Please design the bracket that holds a NEMA 17 stepper on top of a robot's lift block. The datum is the motor's axis and its front face.

The motor is 42.3 mm square. It has a 22 mm register and M3 threads 4.5 mm deep on a 31 mm square. The block's top lies 21.9 mm below the axis. It is solid only from 2.5 mm behind the front face backwards; further forward is an open gear pocket. Two M3 threads in the block's top, 8 mm deep, are 27.5 mm either side of the axis and 6.5 mm behind the face.

A large gear turns in front, starting 6.5 mm ahead of the face, and sweeps across the lower motor screws. The motor's pinion meets it from 6.5 to 14.5 mm ahead, with a tooth force of 44 N, mostly sideways. 60 a year.

The motor's face stands over the open pocket, so a flat plate would have nothing beneath it. Two ears therefore reach 10.5 mm back beside the motor, on to solid metal. They begin 23 mm from the axis, which leaves 1.9 mm to the motor's side.

The plate is 6 mm thick, so the gear passes 0.5 mm in front of it. No screw head may stand out: the four motor screws sink 3.2 mm. That leaves 2.8 mm under each head, and an M3 x 6 screw still has 3.2 mm of thread in the motor.

The foot is 64 mm wide and 8 mm high; above it the plate narrows to 42 mm. The tooth force acts 17 mm ahead of the ear screws. Across their 55 mm spacing, 44 x 17 / 55 gives 14 N at each, besides the 22 N that each takes directly; both are small.

A bore of 22.1 mm centres the motor. Plate and ears are one piece, milled from 6061 and anodised, so no joint between them can shift the gear mesh. The ear screws' 3.4 mm holes do leave 0.2 mm of play each way. The pinion stands only 12° to the side of the gear's top, so sideways play changes the centre distance by just 0.2 x sin 12° = 0.04 mm. Set the plate square to the gear before the ear screws are tightened.

The part in build123d (millimetres):

```python
"""Motor plate. Its ears reach back beside the motor, to the lift block's top."""

import itertools
import math
from functools import reduce
from build123d import *

NEMA17_HOLES = 31
BLOCK_Z = (-26, 29)
GEAR_TEETH = 86
PINION_TEETH = 18
PINION_LEAN = 12
MOTOR_Y = 14.5
MOTOR_PLATE_T = 6
EAR_X = 27.5
EAR_Y = 8
PINION_X, PINION_Z = ((GEAR_TEETH + PINION_TEETH) / 2 * f(math.radians(PINION_LEAN)) for f in (math.sin, math.cos))
CLEAR = {2.5: 2.9, 3: 3.4, 4: 4.5, 5: 5.5, 6: 6.6}
CAP = {2: 3.8, 2.5: 4.5, 3: 5.5, 4: 7, 5: 8.5, 6: 10}
UP = (0, 0, 1)
RIGHT = (1, 0, 0)
AFT = (0, 1, 0)
ON, UNDER = (Align.CENTER, Align.CENTER, Align.MIN), (Align.CENTER, Align.CENTER, Align.MAX)
CUT = Mode.SUBTRACT
XY = Plane.XY


def at(x, y, z, way=UP):
    """A place on a face that looks along way."""
    return Plane((x, y, z), x_dir=AFT if way[0] else RIGHT, z_dir=way).location


def each(*levels):
    return [reduce(lambda a, b: a * b, chain) for chain in itertools.product(*levels)]


def grid(dx, dy, x=0, y=0):
    return [(x + i * dx / 2, y + j * dy / 2) for i in (-1, 1) for j in (-1, 1)]


def mirrored(*half):
    return [*half, *[(-x, *rest) for x, *rest in reversed(half) if x]]


def polygon(corners):
    """An outline; a third number rounds that corner."""
    with BuildSketch() as shape:
        Polygon(*[c[:2] for c in corners], align=None)
        for x, y, r in (c for c in corners if len(c) > 2):
            fillet(shape.vertices().sort_by_distance((x, y, 0))[0], r)
    return shape.sketch


def pad(shape, low, high, mode=Mode.ADD, plane=XY):
    """Extrudes a sketch, or a list of corners, from low to high over the plane."""
    extrude(plane.offset(low) * (polygon(shape) if isinstance(shape, list) else shape), high - low, dir=plane.z_dir, mode=mode)


def box(x0, x1, y0, y1, low, high, r=0, mode=Mode.ADD, plane=XY):
    pad([(x, y, r) if r else (x, y) for x, y in ((x0, y0), (x1, y0), (x1, y1), (x0, y1))], low, high, mode, plane)


def boss(d, low, high, x=0, y=0, mode=Mode.ADD, plane=XY):
    with Locations(plane.location * Pos(x, y, low)):
        Cylinder(d / 2, high - low, align=ON, mode=mode)


def drill(places, d, depth):
    with Locations(*places):
        Cylinder(d / 2, depth, align=UNDER, mode=CUT)


def counterbore(places, d, depth, sunk):
    """For cap screws whose heads seat at the places."""
    drill(places, CLEAR[d], depth)
    drill(each(places, [Pos(0, 0, sunk)]), CAP[d] + 1, sunk)


NEMA17_SEATS = [at(x, y, 0) for x, y in grid(NEMA17_HOLES, NEMA17_HOLES)]

low, ear = BLOCK_Z[1] - PINION_Z, EAR_Y - MOTOR_Y
with BuildPart() as plate:
    pad(mirrored((EAR_X + 4.5, low), (EAR_X + 4.5, low + 8), (21, low + 8, 2.2), (21, 21, 4)), 0, MOTOR_PLATE_T)
    for s in (1, -1):
        box(s * (EAR_X - 4.5), s * (EAR_X + 4.5), low, low + 8, ear - 4, 0)
    boss(22.1, 0, MOTOR_PLATE_T, mode=CUT)  # NEMA 17 register
    counterbore(each([Pos(0, 0, MOTOR_PLATE_T - 3.2)], NEMA17_SEATS), 3, MOTOR_PLATE_T, 3.2)
    drill([at(s * EAR_X, low + 8, ear, AFT) for s in (1, -1)], CLEAR[3], 8)

result = plate.part
```
